Site fuel pipes meet the engine's hoses at the edge of our generator set. I need one fixed junction there for feed and return, which must not mix.

It stands on a channel's top flange, mild steel, flat over a width of 53 mm. Datum: the middle of that flat; x runs along the channel, y toward the engine, z up. The two hoses leave toward +y at x = -22 (feed) and +22 (return), both at z = 34. Their tails have 27 mm hexagons. The site's feed comes through a cock from the -x end. As the cock is screwed in, its lever sweeps a radius of 29.5 mm. The site's return coupling stands upright, above the return hose's line.

All four fittings have M20 x 1.5 studs, 12 mm long, and seal on copper rings of 26 mm outside diameter. The engine burns 165 L/h of diesel, at 0.5 bar. Fitters will pull on the pipes. We build 60 sets a year.

Four threaded ports in one solid piece leave no joints to leak except the fittings' own. I saw it from 50 mm square S235 bar, 95 mm long, and drill and tap it. Steel lets it be welded to the channel, so that it stays put when a fitter pulls. Its 50 mm fit on the flange's flat 53.

Cock and hoses share the height of 34 mm. The cock's lever then passes 4.5 mm above the flange, and the feed's two drillings meet at right angles. The return's drilling comes from above and meets its hose port in the same way. Every passage starts at a port, so none needs a plug. Between the two hose threads, 24 mm of steel keep feed and return apart.

The passages are 10 mm wide: the 165 L/h that is burnt passes 78.5 mm² at 0.6 m/s, which leaves room for the fuel that returns. Each port has a spot face of 28 mm, 0.5 deep. It stays free of paint, because the copper ring must seal on bare metal.

The part in build123d (millimetres):

```python
"""Fuel block. Feed: from the cock at its end to the first hose. Return: from the second hose to the coupling on top."""

from build123d import *

FUEL_PORT_PITCH = 44
PORT_THREAD = (20, 1.5)
PORT_DEPTH = 16
SPOT_FACE = (28, 0.5)
FUEL_BLOCK_H, FUEL_PORT_H = 50, 34  # the cock clears the channel as it is screwed in
ADD, CUT = Mode.ADD, Mode.SUBTRACT
X, Y, Z = Vector(1, 0, 0), Vector(0, 1, 0), Vector(0, 0, 1)
SIDES = (-1, 1)


def outline(plane, corners):
    """A sketch through corners (u, v) or (u, v, radius)."""
    with BuildSketch(plane) as sketch:
        Polygon(*[c[:2] for c in corners], align=None)
        for u, v, r in (c for c in corners if len(c) > 2 and c[2]):
            fillet(sketch.vertices().sort_by_distance((u, v, 0))[0], r)
    return sketch.sketch


def block(x0, x1, y0, y1, z0, z1, r=0, mode=ADD):
    """A box with all its edges rounded to r."""
    with BuildPart() as box:
        with Locations(((x0 + x1) / 2, (y0 + y1) / 2, (z0 + z1) / 2)):
            Box(abs(x1 - x0), abs(y1 - y0), abs(z1 - z0))
        if r:
            fillet(box.edges(), r)
    add(box.part, mode=mode)


def turned(profile, way=X, at=(0, 0, 0), mode=ADD):
    """A profile of (along, radius) or (along, radius, fillet), revolved."""
    plane = Plane(at, x_dir=way, z_dir=Plane(at, z_dir=way).x_dir)
    revolve(outline(plane, profile), Axis(at, way), mode=mode)


def steps(start, *lands, bore=0):
    """The profile of a stepped shaft: each land is (diameter, where it ends)."""
    profile = [(start, bore / 2)]
    for d, end in lands:
        profile += [(profile[-1][0], d / 2), (end, d / 2)]
    return [*profile, (profile[-1][0], bore / 2)]


def spot_face(mouth, way):
    turned(steps(0, SPOT_FACE), way, mouth, CUT)


def port(mouth, way, length):
    """A tapped port with a seat for its sealing ring, and the passage behind it."""
    d, pitch = PORT_THREAD
    turned([*steps(0, (d, PORT_DEPTH - 2 * pitch), (d - pitch, PORT_DEPTH))[:-1], (PORT_DEPTH + 2.5, 5), (length, 5), (length + 3, 0)], way, mouth, CUT)
    spot_face(mouth, way)


COCK_PORT, RETURN_PORT, HOSE_PORTS = (-50, -8, FUEL_PORT_H), (FUEL_PORT_PITCH / 2, -8, FUEL_BLOCK_H), [(s * FUEL_PORT_PITCH / 2, 25, FUEL_PORT_H) for s in SIDES]
FUEL_PORTS = [(COCK_PORT, X, 32), (RETURN_PORT, -Z, 24), *((mouth, -Y, 37) for mouth in HOSE_PORTS)]  # mouth, way, length of its passage

with BuildPart() as part:
    block(-50, 45, -25, 25, 0, FUEL_BLOCK_H)
    for mouth, way, length in FUEL_PORTS:
        port(mouth, way, length)

result = part.part
```
